A linear actuator tilts the front attachment of a yard robot. Its rear clevis stands on the 3 mm aluminium lid of the battery tub and tries to rock it. Two of these parts, one on each side of the clevis, stiffen the lid.

- Datum: lid's top face; y from the drive axle toward the tail.
- Clevis centred at y = −24, 45 mm wide; an 8 mm doubler, 96 × 90 mm, lies under the lid there.
- Tub walls carry the lid at y = −150 and y = 243.
- Thrust along y, 36 mm above the lid, either way: 1,200 N when driving, 2,500 N held at rest.
- Room on each side: from 25 to 45 mm off the middle line, where sockets begin; 40 mm high.
- Outdoors under a cover; 2,000 a year.

The held thrust rocks the lid with 2,500 × 36 = 90 N m. Over the 393 mm between the walls that leaves up to 61 N m of bending beside the clevis.

A flat bar on edge is the lightest cure. Each rib is 3 mm thick and 22 mm high at the clevis. Two of them have a second moment of 2 × 3 × 22³ / 12 = 5,300 mm⁴, against 940 for the whole width of the lid. If the ribs took all the bending alone they would see 61,000 / (2 × 242) = 126 MPa. The sheet yields at about 190 before welding, but the weld's heat softens the whole 22 mm of height, and welded 5052 is good for only about 65. So the ribs need the lid as their flange: with its whole width the second moment is 24,900 mm⁴, the ribs' upper edge lies 22.3 mm from the neutral axis, and the stress beside the clevis is 61,000 × 22.3 / 24,900 = 55 MPa.

The full height runs 36 mm ahead of the clevis's middle and 38 mm behind it, then falls to 8 mm at the front and 6 mm at the rear. The front end reaches y = −160, over the tub's front wall. The rear end reaches y = 253, over the rear wall. Ribs that fell to 6 mm at y = 170, 73 mm short of that wall, would be too weak: at y = 150 they would be only 8.1 mm high, while the held thrust still bends them with 229 N × 93 mm = 21,300 N mm. Even with the whole lid's help that would make 21,300 × 9.4 / 2,630 = 76 MPa, against 65. Run on over the wall, they are 13 mm high at y = 150 and see 21,300 × 14 / 6,680 = 45 MPa; the stress stays within 55 MPa all along. Lid and rib are both 5052, so they weld together. Laser-cut from 3 mm sheet, the shape costs no tool.

The part in CadQuery (millimetres):

```python
"""Lid rib. Two of them spread the actuator's thrust over the lid; x runs toward the tail."""

import cadquery as cq

SHEET = 3
TUB_FRONT, TUB_BACK = -150, 243  # the walls that carry the lid; the rib reaches over both
LID_RIB_H = 22
RAM_BACK = -24

result = (
    cq.Workplane("XY")
    .polyline([
        (TUB_FRONT - 10, 0),
        (TUB_BACK + 10, 0),
        (TUB_BACK + 10, 6),
        (RAM_BACK + 40, LID_RIB_H),
        (RAM_BACK - 40, LID_RIB_H),
        (TUB_FRONT - 10, 8),
    ])
    .close()
    .extrude(SHEET)
    .edges("|Z")
    .edges("(>X or <X) and (not <Y)")
    .fillet(3)
    .edges("|Z")
    .edges(">Y")
    .fillet(60)
)
```
